Three aluminium heater blocks, at up to 98 °C, must each be free to slide and tilt while springs press them up against a sample chip. This part is the fixed floor under those springs. Its datum is the middle block's centre; the blocks follow one another at 14 mm pitch along y. Each has two 3 mm shoulder screws at x ±9.5 that pass down through this part, with a 4.4 mm coil spring round each; the six springs push down with 4.4 N together. The blocks end 6.5 mm above its top. Heater tails up to 6 mm wide hang from the blocks between x -3 and 3, as far out as y 19, and fuse wires hang at x 14. It is hung from four M3 screws at ±8, ±29. The yearly number is 20.

Six springs load this floor with only 4.4 N, about 3.4 MPa at mid-span, so strength doesn't decide the material. Heat does: a metal floor would drain the blocks through their screws and springs. Phenolic laminate insulates and stays flat, and 3 mm sheet needs only drilling and routing.

The shoulder screws run in 3.3 mm holes. That 0.3 mm of play over a 3 mm thickness lets a block tilt by several degrees, far more than a flat chip asks for. The holes are still smaller than the springs' 3.7 mm inside diameter, so each spring stands on solid material.

A window of 11 x 42 mm lets the heater tails hang straight down. The outline is 26 x 66 mm; at x ±13 its edge stays 0.7 mm clear of the fuse wires. Four 3.4 mm holes take the mounting screws.

The part in build123d (millimetres):

```python
"""Heater carrier."""

from build123d import *

CLEAR = {2: 2.4, 2.5: 2.9, 3: 3.4}  # clearance holes


def corners(dx, dy, x=0, y=0):
    return [(x + i * dx / 2, y + j * dy / 2) for i in (-1, 1) for j in (-1, 1)]


ZONE_PITCH = 14
ZONES = [k * ZONE_PITCH for k in (-1, 0, 1)]  # annealing, denaturing, air chamber
BLOCK_L = 26
BLOCK_SCREW = 9.5
CARRIER_SIZE, CARRIER_T, CARRIER_WINDOW = (BLOCK_L, 66, 3), 3, (11, 42, 2)
CARRIER_SCREWS = corners(16, 58)
GUIDE_HOLE = 3.3
BLOCK_SCREWS = [(s * BLOCK_SCREW, y) for y in ZONES for s in (-1, 1)]

with BuildPart() as carrier:
    with BuildSketch():
        RectangleRounded(*CARRIER_SIZE)
        RectangleRounded(*CARRIER_WINDOW, mode=Mode.SUBTRACT)
    extrude(amount=CARRIER_T)
    with Locations(*BLOCK_SCREWS):
        Hole(GUIDE_HOLE / 2)
    with Locations(*CARRIER_SCREWS):
        Hole(CLEAR[3] / 2)

result = carrier.part
```
